Design the fixed middle of a pool robot's top. Positions are from the robot's centre, heights from the floor. The outer surface follows a barrel of 215 mm radius, its axis across the robot at height 19. It spans a 252.2 mm gap and rests at 217 on end shelves, with 3.5 mm screws from below at ±116 across, ±22 along. Two lids turn 120° on 4 mm beads at ±51.5 along, height 225.4. Their rails sit under it at 218 and carry the beads from below, with 2.9 mm screws at 0 and ±90 across, ±41 along. A 60.7 mm propeller runs centrally, its blades from 197.5 to 208, above a fixed 30 mm boss ending at 190.5, and blows upward through a removable grille, 131 x 70, with one M6 screw at −51 across and, at its other end, two tabs at ±25 along that hook under the skin. A 9 mm cable with a 21 mm plug passes at +68; a separate saddle, with two 3.5 mm screws 21 mm apart at height 208.3, grips it against 100 N. Two glued strips, 244 x 11.4 x 1 mm, lie flush in the top at ±40.7 along. Trapped air must escape. Sun, chlorine; 20,000 a year.

So many neighbours meet here that one moulding should hold them all in place. I choose ASA for the sun, with a 2.5 mm skin, 1.5 mm under the strips.

The propeller's duct, 63 mm in bore, is part of the piece. Below the blades a ring on four stays slips over the pump's boss with 0.12 mm of play all round, so the tip gap stays near 1 mm whatever the shell does. A notch 6 mm wide, its floor at 227.5, opens the top of the duct and lets the trapped air out.

Four hooks a side hold each lid's bead down on its rail. They are open below and in front, where hook and rail leave 3.4 mm for the 4 mm bead, so a lid forced past its stop snaps out instead of breaking them. A lip between the hooks stiffens the long edge.

The cable runs in a well with an opening wide enough for the plug. Beside it stands a fixed jaw with a groove 8.3 to 8.7 mm across, which the saddle squeezes the 9 mm jacket into. The grille's screw gets a moulded-in M6 insert, since owners will undo it.

The part in CadQuery (millimetres):

```python
"""Deck."""

import math
import cadquery as cq

WALL = 2.5
DRAFT, FINE_DRAFT = 1, 0.6
SHUT = 3.5  # lean of a face along which the halves of a mould shut on each other
SMALL_PILOT = 2.3
SMALL_BOSS = 6.5
PILOT, CLEAR, BOSS = 2.8, 3.9, 7.5
HINGE_Y = 51.5
HINGE_DEPTH = 2.3
HINGE_D = 4
DOME_R, DOME_Z, DOME_FLAT, DOME_END_R = 215, 19, 125, 100
TOP = DOME_Z + DOME_R
SEAM_Z = 158
GAP = 0.3
HINGE_Z = DOME_Z + math.sqrt((DOME_R - HINGE_DEPTH) ** 2 - HINGE_Y ** 2)
HOOKS_X = (-119, -45, 45, 119)
HOOK_WIDTH = 10
HOOK_R = 4.4
LIP_Z, LIP_Y = HINGE_Z - 4, 46.4  # foot and back of the deck's lip
THROAT = 3.4
DECK_X, DECK_Y, SHELF_Z = 126, 48.2, 217
DECK_SCREWS = [(x, y) for x in (-116, 116) for y in (-22, 22)]
GATE_Y, GATE_Z, GATE_TAB = 38.5, 224, 10.4  # a tab under the deck's end takes the gate, so that its scar lies free under the skin of the piece that carries the end shelf
RAIL_SCREWS = (-90, 0, 90)
RAIL_Y = 41
RAIL_Z = 218
OUTLET_D = 63
DUCT_Z = 197
BLEED_X, BLEED_WIDTH, BLEED_Z = 39, 6, 227.5  # end, width and floor of the air bleed under the outlet cover
OUTLET_COVER = [(65.5, 0, 150), (61, 35, 7)]
OUTLET_TABS, OUTLET_TAB_X = (-25, 25), (58.5, 65.5)  # hook the cover's far end under the deck
FASTENER_X, FASTENER_HEAD, FASTENER_Z = -51, 17, 231
INSERT_D, INSERT_LENGTH, INSERT_Z = 7, 8, FASTENER_Z - 2
WELL_X, WELL_D, WELL_RIM, WELL_Z = 68, 28, 39, 216
TETHER_D, TETHER_PLUG_D = 9, 21  # the plug passes down the well, beside the jaw of the cord clamp
CLAMP_Y, CLAMP_Z, CLAMP_HALF, CLAMP_SCREWS, CLAMP_BORE = TETHER_PLUG_D + 0.5 - (WELL_D - 1) / 2, 208.3, 15, (-10.5, 10.5), TETHER_D - 0.6
PILOT_RING_Z, STAYS = 185, 4  # centre the duct on the pump's boss
STRIP_X, STRIP_Y, STRIP_WIDTH, STRIP_T = 122, 40.7, 11.4, 1
FLANGE_BOSS_D = 30
FLANGE_TOP = 190.5
PROP_Z = 197.5


def tan(a):
    return math.tan(math.radians(a))


def turn_z(angle):
    return cq.Location((0, 0, 0), (0, 0, 1), angle)


SIDE = cq.Location(cq.Plane.named("YZ"))  # sets a profile (y, z) upright, to be drawn along x
HALF_TURN = turn_z(180)


def both(half):
    """An outline from its right half, mirrored in x = 0."""
    return half + [(-x, y, r) for x, y, r in reversed(half) if x]


def four(quarter):
    """An outline from its first quarter."""
    return both([(x, -y, r) for x, y, r in reversed(quarter) if y] + quarter)


def oblong(x0, x1, y0, y1, r=0):
    return [(x0, y0, r), (x1, y0, r), (x1, y1, r), (x0, y1, r)]


def outline(corners, inset=0, z=0):
    """A closed line through corners (x, y, radius), drawn in by inset."""
    points = [cq.Vector(x, y, z) for x, y, _ in corners]
    sense = math.copysign(1, sum(a.cross(b).z for a, b in zip(points, points[1:] + points[:1])))
    bends = []
    for k, p in enumerate(points):
        a, b = (p - points[k - 1]).normalized(), (points[(k + 1) % len(points)] - p).normalized()
        p = p + cq.Vector(-a.y - b.y, a.x + b.x, 0) * (sense * inset / (1 + a.dot(b)))
        turn = math.atan2(a.cross(b).z, a.dot(b))
        r = corners[k][2] and max(corners[k][2] - inset * sense * math.copysign(1, turn), 0.3)
        t = r * math.tan(abs(turn) / 2)
        bends.append((p - a * t, p + (b - a).normalized() * (r * (1 / math.cos(turn / 2) - 1)), p + b * t) if r else (p,))
    edges = []
    for last, bend in zip(bends[-1:] + bends, bends):
        edges.append(cq.Edge.makeLine(last[-1], bend[0]))
        if len(bend) > 1:
            edges.append(cq.Edge.makeThreePointArc(*bend))
    return cq.Wire.assembleEdges(edges)


def prism(corners, z0, z1, draft=DRAFT, inset=0, at=None):
    """A body from z0 to z1 that narrows toward z1; the outline holds at z0, or at the height at."""
    level = z0 if at is None else at
    slope = math.copysign(tan(draft), z1 - z0) * math.copysign(1, draft)
    return cq.Solid.makeLoft([outline(corners, inset + (z - level) * slope, z) for z in (z0, z1)], True)


def peg(x, y, d, z0, z1, draft=DRAFT):
    """A round boss or hole, d across at z1, that widens toward z0."""
    height, base = abs(z1 - z0), cq.Location(cq.Plane((x, y, z0), (1, 0, 0), (0, 0, z1 - z0)))
    body = cq.Solid.makeCone(d / 2 + height * tan(draft), d / 2, height) if draft else cq.Solid.makeCylinder(d / 2, height)
    return body.moved(base)


def hole(x, y, d, z0, z1):
    return peg(x, y, d, z0, z1, 0)


def pilot(x, y, d, mouth, end):
    """A cored hole for a thread-forming screw, d across where the thread bites."""
    return peg(x, y, d - 2 * (abs(end - mouth) - 4) * tan(FINE_DRAFT), mouth, end, FINE_DRAFT)


def slab(x0, x1, y0, y1, z0, z1):
    return cq.Solid.makeBox(x1 - x0, y1 - y0, z1 - z0, cq.Vector(x0, y0, z0))


def across(corners, x0=-250, x1=250):
    """A profile (y, z) drawn along x."""
    return prism(corners, x0, x1, 0).moved(SIDE)


def turned(corners, x=0):
    """A profile (radius, z) turned about the upright axis at x."""
    return cq.Workplane("XZ", origin=(x, 0, 0)).polyline(corners).close().revolve(360, (0, 0), (0, 1)).val()


def group(bodies):
    """Several bodies, to be joined or cut away at once."""
    return cq.Workplane().add(bodies)


def dome(depth):
    """All that lies more than depth under the top surface."""
    r, shoulder = DOME_END_R - depth, DOME_R - DOME_END_R
    reach, bend = DOME_FLAT + r, r * math.sqrt(0.5)
    return (
        cq.Workplane("XY", origin=(0, 0, DOME_Z))
        .moveTo(-reach, 0)
        .lineTo(reach, 0)
        .lineTo(reach, shoulder)
        .threePointArc((DOME_FLAT + bend, shoulder + bend), (DOME_FLAT, shoulder + r))
        .lineTo(-DOME_FLAT, shoulder + r)
        .threePointArc((-DOME_FLAT - bend, shoulder + bend), (-reach, shoulder))
        .close()
        .revolve(180, (0, 0), (1, 0))
        .val()
    )


def dome_z(x, y, depth=0):
    past = max(abs(x) - DOME_FLAT, 0)
    return DOME_Z + math.sqrt((DOME_R - DOME_END_R + math.sqrt((DOME_END_R - depth) ** 2 - past ** 2)) ** 2 - y * y)


STRIP_TILT = math.degrees(math.asin(STRIP_Y / DOME_R))
STRIP_PLACE = cq.Location((0, 0, DOME_Z), (1, 0, 0), -STRIP_TILT) * cq.Location((0, 0, DOME_R - STRIP_T))
STRIP = both([(58, 2.4 - STRIP_WIDTH / 2, 3), (62, -STRIP_WIDTH / 2, 3), (STRIP_X, -STRIP_WIDTH / 2, 2), (STRIP_X, STRIP_WIDTH / 2, 2)])


def well_mouth():
    return turned([(0, TOP - 1.6), (WELL_D / 2, TOP - 1.6), (WELL_RIM / 2 + 3, TOP + 0.6), (0, TOP + 0.6)], WELL_X)


def tab_windows():
    return [slab(OUTLET_TAB_X[0] - 5, OUTLET_TAB_X[1] + 1, y - 3.4, y + 3.4, 220, TOP).intersect(dome(WALL)) for y in OUTLET_TABS]


BEAD_ROOM, JAW_FOOT = HINGE_D / 2 + 0.15, CLAMP_Z - 5.8


def tether_way():
    """The opening in the well's floor, and the groove of the jaw."""
    opening = hole(WELL_X, 0, WELL_D - 1, WELL_Z + WALL + 0.1, WELL_Z - 0.1).intersect(slab(0, DECK_X, -DECK_Y, CLAMP_Y - 0.15, 200, TOP))
    return [opening, peg(WELL_X, CLAMP_Y, CLAMP_BORE - 0.1, JAW_FOOT - 1, WELL_Z + WALL + 1, FINE_DRAFT)]


def duct_pilot():
    """A ring that slips over the pump's boss, on stays under the propeller."""
    r, duct, low = FLANGE_BOSS_D / 2 + 0.12, OUTLET_D / 2, PILOT_RING_Z
    ring = turned([(r + 1.3, low), (r + 2.4, low), (r + 2.3, FLANGE_TOP), (r, FLANGE_TOP), (r + 0.06, low + 1.6)])
    stay = (
        cq.Workplane("XZ")
        .polyline([(r + 1.6, low + 0.2), (duct + 1.9, PROP_Z - 6.5), (duct + 2.1, DUCT_Z + 3), (duct + 0.05, DUCT_Z + 3), (duct - 0.4, PROP_Z - 2.5), (r + 1.6, FLANGE_TOP - 0.8)])
        .close()
        .extrude(1, both=True)
        .val()
    )
    return [ring] + [stay.moved(turn_z((k + 0.5) * 360 / STAYS)) for k in range(STAYS)]


def air_bleed():
    """A notch in the top of the duct, by which the air under the dome escapes, so that the robot sinks."""
    return prism(oblong(OUTLET_D / 2 - 2, BLEED_X, -BLEED_WIDTH / 2, BLEED_WIDTH / 2, 1), TOP, BLEED_Z, SHUT, at=BLEED_Z)


back = [(LIP_Y - 0.1, HINGE_Z + 2, 0), (LIP_Y, LIP_Z, 0)]
lip = back + [(DECK_Y + 0.85, LIP_Z, 0), (DECK_Y + 0.8, HINGE_Z - 0.4, 0), (DECK_Y - 0.2, HINGE_Z + 1.8, 0)]  # stiffens the deck, and closes the gap to the bead
hook = back + [(HINGE_Y + HOOK_R, LIP_Z, 0), (HINGE_Y + HOOK_R - 0.1, HINGE_Z + HOOK_R, 2.5), (DECK_Y - 0.6, HINGE_Z + HOOK_R, 1)]
r = BEAD_ROOM
mouth = slab(-DECK_X, DECK_X, HINGE_Y, 70, 200, HINGE_Z + THROAT / 2)
eye = [(HINGE_Y + y, HINGE_Z + z, corner) for y, z, corner in both([(r + 0.12, -9, 0), (r, r, HINGE_D / 2)])]
rail_bosses = [(x, s * RAIL_Y) for x in RAIL_SCREWS for s in (1, -1)]

deck = (
    cq.Workplane(obj=slab(-DECK_X, DECK_X, -DECK_Y, DECK_Y, 200, TOP + 1))
    .cut(dome(WALL))
    .union(prism(four(OUTLET_COVER), TOP, 220, 1, -WALL - GAP).cut(dome(2 * WALL)))  # floor under the outlet cover
    .union(group([peg(0, 0, OUTLET_D + 2 * WALL - 0.6, TOP, DUCT_Z, FINE_DRAFT), peg(WELL_X, 0, WELL_D + 2 * WALL - 1, TOP, WELL_Z)]))
    .union(group([peg(x, y, BOSS, TOP, SHELF_Z) for x, y in DECK_SCREWS] + [peg(x, y, SMALL_BOSS, TOP, RAIL_Z) for x, y in rail_bosses]))
    .union(group([peg(FASTENER_X, 0, INSERT_D + 6, TOP, INSERT_Z - INSERT_LENGTH - 3.5), peg(FASTENER_X, 0, FASTENER_HEAD + 8.5, TOP, INSERT_Z - 2)]))
    .union(group([
        prism(oblong(WELL_X - CLAMP_HALF, WELL_X + CLAMP_HALF, CLAMP_Y, CLAMP_Y + WALL + 0.2), TOP, JAW_FOOT, FINE_DRAFT, at=CLAMP_Z),
        peg(WELL_X, CLAMP_Y, CLAMP_BORE + 2 * WALL, WELL_Z + 1, JAW_FOOT).intersect(slab(0, DECK_X, CLAMP_Y + 1, DECK_Y, 200, TOP)),
    ]))  # fixed jaw of the cord clamp
    .union(group([prism(oblong(*sorted((s * 70, s * 106)), y - 1, y + 1), TOP, 222) for s in (1, -1) for y in (-28, 28)]))  # ribs
    .union(prism(oblong(DECK_X - 2, DECK_X + 1, GATE_Y - GATE_TAB / 2, GATE_Y + GATE_TAB / 2), TOP, GATE_Z, at=GATE_Z))
    .intersect(dome(0))
    .intersect(prism(oblong(-DECK_X, DECK_X, -2 * DECK_Y, 2 * DECK_Y), SEAM_Z, TOP + 1, FINE_DRAFT, at=GATE_Z))
)

hooks = [across(hook, x - HOOK_WIDTH / 2, x + HOOK_WIDTH / 2).cut(across(eye)).cut(mouth) for x in HOOKS_X]
hooks.append(across(lip).intersect(prism(oblong(0.5 - DECK_X, DECK_X - 0.5, 0, 60), TOP, LIP_Z - 1)))
deck = deck.union(group(hooks + [h.moved(HALF_TURN) for h in hooks]))

# roots of duct and lips
deck = (
    deck.edges()
    .filter(lambda e: e.Length() > DECK_X + OUTLET_D and e.Center().z > LIP_Z + 1 and abs(e.Center().y) < LIP_Y + 1)
    .fillet(1)
)

strip = cq.Solid.extrudeLinear(outline(STRIP, -0.3).moved(STRIP_PLACE), [], cq.Vector(0, 0, 3))
clamp_slot = both([(CLEAR / 2 + 0.15, JAW_FOOT - 1, 0), (CLEAR / 2, CLAMP_Z + CLEAR / 2, 1.8)])
deck = (
    deck.cut(prism(four(OUTLET_COVER), TOP + 1, 220, 0, -GAP).cut(dome(WALL)))
    .cut(group([strip, strip.moved(HALF_TURN)]))
    .cut(turned([(0, DUCT_Z - 1), (OUTLET_D / 2 + 1.6, DUCT_Z - 1), (OUTLET_D / 2, DUCT_Z + 2), (OUTLET_D / 2 + 0.35, TOP + 1), (0, TOP + 1)]))
    .cut(group([peg(WELL_X, 0, WELL_D - 1, TOP + 1, WELL_Z + WALL), well_mouth(), *tether_way(), air_bleed()]))
    .cut(group([prism(clamp_slot, -CLAMP_Y + 1, -CLAMP_Y - 4, 0).moved(cq.Location(cq.Plane.named("XZ", (WELL_X + x, 0, 0)))) for x in CLAMP_SCREWS]))
    .union(group(duct_pilot()))
    .cut(group([pilot(x, y, PILOT, SHELF_Z, dome_z(x, abs(y) + 1.5, 1.8)) for x, y in DECK_SCREWS] + [pilot(x, y, SMALL_PILOT, RAIL_Z, RAIL_Z + 8.8) for x, y in rail_bosses]))
    .cut(group([
        hole(FASTENER_X, 0, INSERT_D, TOP, INSERT_Z - INSERT_LENGTH),
        hole(FASTENER_X, 0, 6, TOP, INSERT_Z - INSERT_LENGTH - 1.5),
        hole(FASTENER_X, 0, FASTENER_HEAD + 4.6, TOP, INSERT_Z),
        *tab_windows(),
    ]))
)

result = deck
```
